The last link of a robot arm carries the tool's roll drive and two circuit boards. Datum: where pitch and roll axes cross; y toward the tool, z away from the forearm.
- Pitch reducer: output face at z 6.5, 45 mm across, eight M3 on a 34 mm circle and a 3 mm dowel at 22.5°. Its fixed body, 54 mm, ends at z 5.5; its fixed flange, 74 mm, at z −5.5.
- Roll drive on y: flange 61.4 mm, rear face at y 100, eight M2.5 on a 56.8 mm circle, one 2.5 mm dowel. Behind it: 52 mm across to y 83.4, 30 mm to 73.4, 22 mm to 67.4, 9.6 mm to 65.4. Ahead, a 60.5 mm ring turns.
- Board tray: 51.7 mm wide, held from both sides at y 67, z 6 and 28. Boards reach z 34.
- Cables enter along the pitch axis in a sleeve, piloted at 14 mm and held by three M2 on a 20 mm circle. Round it the reducer's 18 mm input shaft spins, up to z 7.5.
- The roll drive's two leads leave at its rear, and their plugs go to the boards.
- A cup for the tool lead's slack stands on the head, on two M3 at x ±24.5, y −6.5.
- A cover closes the open side with eight M3: at x ±18, y −28 and 93; x ±33, y 10; x ±30, y 58.
- Peak 35 N m about each axis.
- 40 a year.

Two drives at right angles and a bay for boards make one deep, open shape, which I mill from a 6061 block.

The reducer's output meets a 5 mm web. Eight M3 at 3 kN hold 0.15 × 8 × 3 × 17 = 61 N m by friction, against 35. The back of the arm lies at z −5, 0.5 mm clear of the fixed flange, and is recessed round the reducer's body.

The roll drive stands on a shoulder at y 100, where eight M2.5 at 2 kN hold 68 N m. Ahead of it the wall is only 2 mm, but it just surrounds the turning ring and carries nothing. Behind, stepped bores follow the drive's narrowing tail into a tapered gusset, so the collar needn't be full width there. Two 12 mm windows let the plugs through.

The rim at z 40 clears the boards. Pads inside the flanks bring the walls to the tray, and its screws are sunk from outside.

The part in CadQuery (millimetres):

```python
"""Link 6."""

import math
import cadquery as cq

PIN_PRESS, PIN_PLAY = 0.02, 0.02  # a dowel's hole is reamed so much under in the piece that holds it, and so much over in the other
LEAD = 0.4  # lead-in chamfer
SUNK = 0.3  # a countersunk head lies so far under its face
CLEAR, CONE = 3.4, 6.72  # M3: clearance hole, ISO 10642 head


class UNIT_14:
    body = 54
    out = 19
    bore = 14
    shaft = 18
    out_d = 45
    out_pcd = 34
    out_screws = 8


class UNIT_PIN:  # clocks a unit's flange, and the link on its output
    d = 3


class CUP_14:
    od = 50
    width = 6


class BRAKE_30:
    od = 30
    long = 10


class ENCODER_22:
    od = 22


ENCODER_LONG = 4.5


class SLEEVE:
    pcd = 6
    m = 2
    ledge = 3.4
    relief = 3


class ROLL_PIN:
    d = 2.5
    pressed = 5


class SMALL_ROLL:
    gear = CUP_14
    brake = BRAKE_30
    encoder = ENCODER_22
    od = 61.5
    flange = 5
    pcd = 56.8
    m = 2.5
    pin = ROLL_PIN
    plate = -27.6
    lead = 16.8
    tube = (7, 5.5)


class ROLL:
    rim_wall = 1
    screws = 8
    lead_angle = 30
    window = 12


class GUIDE:  # carries the tail of a cable tube, and covers its edge
    flange = 1.5
    long = 3.5
    wall = 1.3


WALL = 3
BLEND = 4
WAIST = 150  # radius between a head and its arm
BOSS = 3.5  # round the cover screws
HEAD_WEB = 5  # on a pitch unit's output
PAD = 9  # flank at the tray's screws


class LINK_5:
    unit = UNIT_14
    seat = 12.5


class LINK_6:
    head = 38
    half = 35
    length = 98
    corner = 2.5
    inner = -5
    outer = 40
    edge = 4
    collar = 33
    top = 121.5
    floor = 81
    gusset = (21, 13, 15.5)
    flare = 12
    flank = (67, 6, 28)
    screws = ((18, -28), (33, 10), (30, 58), (18, 93))
    # drive and inside
    below = LINK_5
    roll = SMALL_ROLL
    seat = 111
    nook = 5.5
    bed = 2.5


class GUSSET:
    corner = 7
    tip = 3


class TRAY:
    ear = 12


class LOOP_CUP:
    y = -6.5
    legs = 49


ROLL_PLANE = cq.Plane((0, 0, 0), (0, 0, -1), (1, 0, 0))  # for sections about that axis


def level(z):
    return cq.Workplane("XY", origin=(0, 0, z))


def across(y):
    """Workplane across the roll axis."""
    return cq.Workplane(cq.Plane((0, y, 0), (1, 0, 0), (0, 1, 0)))


def holes(places, d, depth):
    return places.circle(d / 2).extrude(-depth)


def outline(s, z, inset=0, length=None):
    """A side arm seen from its cover: round head, waist and straight flanks."""
    head, half, waist = s.head - inset, s.half - inset, WAIST + inset
    length = s.length - inset if length is None else length
    run = math.sqrt((head + waist) ** 2 - (half + waist) ** 2)
    x, y = (half + waist) * head / (head + waist), run * head / (head + waist)
    return (
        level(z)
        .moveTo(-x, y)
        .threePointArc((0, -head), (x, y))
        .tangentArcPoint((half, run), relative=False)
        .lineTo(half, length)
        .lineTo(-half, length)
        .lineTo(-half, run)
        .tangentArcPoint((-x, y), relative=False)
        .close()
    )


def cover_screws(s):
    return [(side * x, y) for x, y in s.screws for side in (1, -1)]


def pocket(s, z, length=None, island=0):
    """What a cutter of the link's inside radius clears between walls, screw bosses and pads."""
    room = (
        outline(s, z, WALL + s.nook, length and length - s.nook)
        .extrude(-1)
        .pushPoints(cover_screws(s))
        .circle(BOSS + s.nook)
        .cutBlind(-1)
    )
    pads = (
        level(z)
        .pushPoints([(s.half, s.flank[0]), (-s.half, s.flank[0])])
        .rect(2 * (PAD + s.nook), TRAY.ear + 4 + 2 * s.nook)
        .extrude(-1)
        .edges("|Z")
        .fillet(s.nook + 1)
    )
    room = room.cut(pads)
    if island:
        room = room.cut(level(z).circle(island + s.nook).extrude(-1))
    return room.faces(">Z").wires().toPending().offset2D(s.nook).extrude(s.outer, combine=False)


def collar_with_gusset(s):
    """The collar of link 2, 4 or 6, and under it the flat-sided gusset that holds the drive's tail."""
    wide, narrow, high = s.gusset
    side = 2 * (wide + (wide - narrow) / high)
    gusset = (
        cq.Workplane("XZ", origin=(0, s.floor + 1, 0))
        .rect(side, side)
        .extrude(high + 1, taper=math.degrees(math.atan2(wide - narrow, high)))
        .edges("not(<Y or >Y)")
        .fillet(GUSSET.corner)
        .faces("<Y")
        .edges()
        .fillet(GUSSET.tip)
    )
    collar = (
        cq.Workplane(ROLL_PLANE)
        .moveTo(0, s.floor)
        .lineTo(s.collar - 3, s.floor)
        .tangentArcPoint((s.collar, s.floor + 3), relative=False)
        .lineTo(s.collar, s.top)
        .lineTo(0, s.top)
        .close()
        .revolve(360, (0, 0), (0, 1))
    )
    foot = cq.selectors.BoxSelector(
        (-wide - 1, s.floor - 0.1, -wide - 1), (wide + 1, s.floor + 0.1, wide + 1), boundingbox=True
    )
    return gusset.union(collar).edges(foot).fillet(BLEND)


s = LINK_6

u, r = s.below.unit, s.roll
face = u.out - s.below.seat  # where the link lies on the output of the unit below it
web = face + HEAD_WEB
mount = s.seat - r.gear.width - r.flange
tail = s.seat + r.plate - r.brake.long - ENCODER_LONG
neck, far = s.collar - 0.3, 2 * s.head

link = (
    outline(s, s.inner, length=s.top)
    .extrude(s.outer - s.inner)
    .faces("<Z")
    .edges("not >Y")
    .fillet(s.edge)
)
# inside corner between the arm and the collar with its gusset
seam = cq.selectors.BoxSelector(
    (-s.collar, s.floor - s.gusset[2] - 1, s.inner - 0.1), (s.collar, s.top + 1, s.inner + 0.6)
)
link = link.union(collar_with_gusset(s)).edges(seam).fillet(BLEND)
link = link.cut(
    cq.Workplane(ROLL_PLANE)
    .moveTo(neck + s.flare, s.length)
    .lineTo(far, s.length)
    .lineTo(far, s.top + 1)
    .lineTo(neck, s.top + 1)
    .lineTo(neck, s.length + s.flare)
    .tangentArcPoint((neck + s.flare, s.length), relative=False)
    .close()
    .revolve(360, (0, 0), (0, 1))
)
link = (
    link.edges()
    .filter(lambda e: abs(e.Center().x) > s.half - 0.01 and e.Center().y > s.length - 0.01)
    .fillet(s.corner)
)

# inside
link = link.cut(pocket(s, r.od / 2 + WALL))
link = link.cut(pocket(s, web, s.floor))
link = link.cut(pocket(s, s.inner + s.bed, s.floor, u.body / 2 + 4))

# the bore in the web: a relief for the input shaft, then the sleeve's pilot
relief, ledge = u.shaft / 2 + SLEEVE.relief, web - SLEEVE.ledge
link = link.cut(
    cq.Workplane("XZ")
    .polyline([
        (0, s.inner),
        (u.body / 2 + 0.75, s.inner),
        (u.body / 2 + 0.75, face - 0.7),
        (u.out_d / 2, face - 0.7),
        (u.out_d / 2, face),
        (relief, face),
        (relief, ledge),
        (u.bore / 2, ledge),
        (u.bore / 2, web - LEAD),
        (u.bore / 2 + LEAD, web),
        (0, web),
    ])
    .close()
    .revolve(360, (0, 0), (0, 1))
)
link = link.cut(holes(level(web).polarArray((u.bore + SLEEVE.pcd) / 2, 30, 360, 3), SLEEVE.m, SLEEVE.ledge))
link = link.cut(holes(level(web).polarArray(u.out_pcd / 2, 0, 360, u.out_screws), CLEAR, HEAD_WEB))
link = link.cut(holes(level(web).polarArray(u.out_pcd / 2, 180 / u.out_screws, 360, 1), UNIT_PIN.d + PIN_PLAY, HEAD_WEB))

# seat of the roll drive
link = link.cut(holes(across(s.top), r.od, s.top - mount))
link = link.cut(holes(across(s.top), r.gear.od + 2 * ROLL.rim_wall + 0.5, s.top - min(s.floor + WALL, s.seat + r.plate - 0.4)))
link = link.cut(holes(across(s.top), r.brake.od + 0.8, s.top - s.seat - r.plate + r.brake.long + 0.4))
link = link.cut(holes(across(s.top), r.encoder.od + 1, s.top - tail + GUIDE.flange + 0.4))
# recess for the tube guide's boss
link = link.cut(holes(across(s.top), r.tube[0] + 2 * GUIDE.wall + 0.9, s.top - tail + GUIDE.long + 0.4))
# through the collar's floor, wide enough for the plugs of the drive's leads
windows = across(s.top).polarArray(r.lead - 3, -ROLL.lead_angle, 2 * ROLL.lead_angle - 180, 2)
link = link.cut(holes(windows, ROLL.window, s.top - s.floor))
# screws that draw the drive's flange onto its shoulder, and its dowel
link = link.cut(holes(across(mount).polarArray(r.pcd / 2, 180 / ROLL.screws, 360, ROLL.screws), r.m, r.flange + 1))
link = link.cut(holes(across(mount).polarArray(r.pcd / 2, -90, 360, 1), r.pin.d - PIN_PRESS, r.pin.pressed + 0.5))

loop_cup_screws = [(LOOP_CUP.legs / 2, LOOP_CUP.y), (-LOOP_CUP.legs / 2, LOOP_CUP.y)]
link = link.cut(holes(level(web).pushPoints(loop_cup_screws), 3, HEAD_WEB + 0.7))
link = link.cut(holes(level(s.outer).pushPoints(cover_screws(s)), 3, 7))

y, *heights = s.flank
for side in (1, -1):
    flank = cq.Workplane(cq.Plane((side * s.half, y, 0), (0, 0, 1), (side, 0, 0)))
    link = (
        link.copyWorkplane(flank)
        .pushPoints([(height, 0) for height in heights])
        .cskHole(CLEAR, CONE + 2 * SUNK, 90, depth=PAD)
    )

result = link
```
